A hand pump's lever has a tube handle and a joint piece at its front; this is the joint piece.

Datum: pivot centre, lever down; "back" is towards the grip.
- Pivot: a 9.95 mm pin through a fixed lug, 21 mm wide.
- Drive: a like pin, 29.5 mm back and 10 mm down, in a plunger head 20 mm across. Thrust 6.2 kN.
- Both pins hold up to 34.5 mm of width.
- Handle: axis level with the pivot. Its M24 × 1.5 thread starts 56 mm back and is 13 mm long; a shoulder follows at 72 mm, then a 24.55 mm journal to 97 mm.
- Lower stop: a 12 mm wide post, 63 mm back, top 28 mm down.
- Upper stop, at 40° lift: a flat on the lug, square to the handle, 18 mm from the pivot.
- 500 N downwards on the grip, 489 mm back.
- Greasy, wet use; 4,000 a year.

Fork, barrel and stops make an awkward shape to cut from solid, so I cast it in ductile iron. It is sand cast without a core, parted on its middle plane with 1.5° of draft on the fork, then machined and painted.

The fork is 33 mm wide, with a milled gap of 21.5 mm for lug and plunger head. Each cheek is 5.75 mm thick and sees 3,100 / (5.75 × 9.95) = 54 MPa under the drive pin. Both cheeks are reamed in line to 10 mm.

The barrel is 32 mm across. Its mouth is bored to 24.6 mm for 25 mm, so the handle's journal bears there and the thread is spared much of the bending. The wall is 3.7 mm.

A pad below the barrel meets the post; a 500 N lean puts 500 × 489 / 63 = 3.9 kN on it. A bridge between the cheeks, with its front face 18 mm behind the pivot, meets the lug at full lift.

The model, in FreeCAD:

```python
"""Handle socket."""

from math import acos, atan2, cos, hypot, pi, radians, sin, tan
import FreeCAD as App
import Part
from FreeCAD import Vector

BOSS_Z = 94
POST_X, POST_W = -33, 12  # the lever's lower stop
PIVOT_X = 30
PIVOT_Z = 122
STOCK = 2
PIN_D = 10
DRIVE_X, DRIVE_Z = -29.5, -10  # drive pin, from the pivot
FORK_W, GAP_W, GAP_R, WINDOW_R, CHEEK_R = 33, 21.5, 7.5, 5.5, 11.5
GAP_X, BRIDGE_X, BRIDGE_Z = -45, -18, 4  # the cutter rounds the window's corners
BARREL_D, BARREL_X, FLARE_X = 32, -97, -58
GUIDE_D, GUIDE_L, BARREL_DEPTH = 24.6, 25, 47.5  # the bored guide fits the handle's turned end, and shares its bending with the thread
HANDLE_THREAD = (24, 1.5)


def tangent(a, ra, b, rb):
    """Ends of the line that touches two circles on the right of the way from a to b."""
    dx, dz = b[0] - a[0], b[1] - a[1]
    turn = atan2(dz, dx) - acos((ra - rb) / hypot(dx, dz))
    return [(x + r * cos(turn), z + r * sin(turn)) for (x, z), r in ((a, ra), (b, rb))]


def turned(points):
    """The solid that an outline of (x, z) points sweeps about the x axis."""
    outline = Part.makePolygon([Vector(x, 0, z) for x, z in points + points[:1]])
    return Part.Face(outline).revolve(Vector(0, 0, 0), Vector(1, 0, 0), 360)


def rounded_rectangle(centre, w, h, r):
    """A wire parallel to the XZ plane."""
    arcs = []
    for i, (sx, sz) in enumerate([(1, 1), (-1, 1), (-1, -1), (1, -1)]):
        corner = centre + Vector(sx * (w / 2 - r), 0, sz * (h / 2 - r))
        angles = [(i + step) * pi / 2 for step in (0, 0.5, 1)]
        arcs.append([corner + Vector(r * cos(a), 0, r * sin(a)) for a in angles])
    edges = []
    for i, arc in enumerate(arcs):
        edges.append(Part.Arc(*arc).toShape())
        edges.append(Part.LineSegment(arc[2], arcs[(i + 1) % 4][0]).toShape())
    return Part.Wire(edges)


def stop_block(x, z0, z1):  # the pad, which meets the post when the lever is down
    """A rounded bar that tapers to both sides of the parting y = 0."""
    z = (z0 + z1) / 2
    middle = rounded_rectangle(Vector(x, 0, z), POST_W, z1 - z0, 2)
    side = rounded_rectangle(Vector(x, -POST_W / 2, z), POST_W - 0.4, z1 - z0 - 0.4, 2)
    half = Part.makeLoft([middle, side], True, False)
    end = min(half.Faces, key=lambda f: f.CenterOfMass.y)
    half = half.makeFillet(1.5, end.Edges)
    return half.fuse(half.mirror(Vector(0, 0, 0), Vector(0, 1, 0)))


def fork_outline(y):
    """The fork's outline at y, with 1.5 degrees of draft from the parting."""
    inset = abs(y) * tan(radians(1.5))
    pivot, drive = (0, 0), (DRIVE_X, DRIVE_Z)
    cheek_r = CHEEK_R - inset
    drive_r = CHEEK_R - 1 - inset
    flare_z = BARREL_D / 2 + 0.6
    flare_low, drive_rear = tangent((FLARE_X, -flare_z), -inset, drive, drive_r)
    drive_front, pivot_low = tangent(drive, drive_r, pivot, cheek_r)
    pivot_top, flare_top = tangent(pivot, cheek_r, (FLARE_X, flare_z), -inset)
    rear = (BARREL_X, 0)  # inside the barrel, where the envelope cuts it off

    def line(a, b):
        return Part.LineSegment(Vector(a[0], y, a[1]), Vector(b[0], y, b[1])).toShape()

    def arc(a, b, c):
        return Part.Arc(*[Vector(px, y, pz) for px, pz in (a, b, c)]).toShape()

    return Part.Wire([
        line(flare_top, rear),
        line(rear, flare_low),
        line(flare_low, drive_rear),
        arc(drive_rear, (DRIVE_X, DRIVE_Z - drive_r), drive_front),
        line(drive_front, pivot_low),
        arc(pivot_low, (cheek_r, 0), pivot_top),
        line(pivot_top, flare_top),
    ])


def socket_casting():
    """The handle socket as cast, about its pivot: parted on y = 0."""
    envelope = turned([(FLARE_X, 0), (20, 0), (20, 27), (DRIVE_X + 2, 27), (FLARE_X, BARREL_D / 2 - 0.5)])
    fork = Part.makeLoft([fork_outline(y) for y in (-FORK_W / 2, 0, FORK_W / 2)], True, True)
    fork = fork.common(envelope)

    end_x = BARREL_X - STOCK
    barrel = turned([(GAP_X, 0), (GAP_X, BARREL_D / 2), (end_x + 0.5, BARREL_D / 2), (end_x, 0)])
    rim = [e for e in barrel.Edges if all(abs(v.X - end_x - 0.5) < 1e-4 for v in e.Vertexes)]
    barrel = barrel.makeFillet(2.5, rim)

    # the pad's root on the barrel
    post_x = POST_X - PIVOT_X
    root = App.BoundBox(
        post_x - POST_W / 2 - 1, -POST_W / 2 - 1, -BARREL_D / 2 - 1,
        post_x + POST_W / 2 + 1, POST_W / 2 + 1, -BARREL_D / 2 + 2,
    )
    body = barrel.fuse(stop_block(post_x, BOSS_Z - PIVOT_Z - STOCK, 0))
    body = body.makeFillet(2, [e for e in body.Edges if root.isInside(e.CenterOfMass)])
    return body.fuse(fork)


# the barrel's end and the pad's foot are machined flat
machined = Part.makeBox(120, 100, 60, Vector(BARREL_X, -50, BOSS_Z - PIVOT_Z))
socket = socket_casting().common(machined)

for x, top, corner in (GAP_X, BRIDGE_Z, GAP_R), (BRIDGE_X, 30, WINDOW_R):
    gap = Part.makeBox(80, GAP_W, 60, Vector(x, -GAP_W / 2, top - 60))
    gap = gap.makeFillet(corner, [e for e in gap.Edges if e.BoundBox.ZLength > 1])
    socket = socket.cut(gap)

for x, z in (0, 0), (DRIVE_X, DRIVE_Z):
    socket = socket.cut(Part.makeCylinder(PIN_D / 2, 40, Vector(x, -20, z), Vector(0, 1, 0)))

for d, depth in (GUIDE_D, GUIDE_L), (HANDLE_THREAD[0], BARREL_DEPTH - 3), (HANDLE_THREAD[0] - HANDLE_THREAD[1], BARREL_DEPTH):
    socket = socket.cut(Part.makeCylinder(d / 2, depth, Vector(BARREL_X, 0, 0), Vector(1, 0, 0)))

result = socket.removeSplitter()
Part.show(result)
```
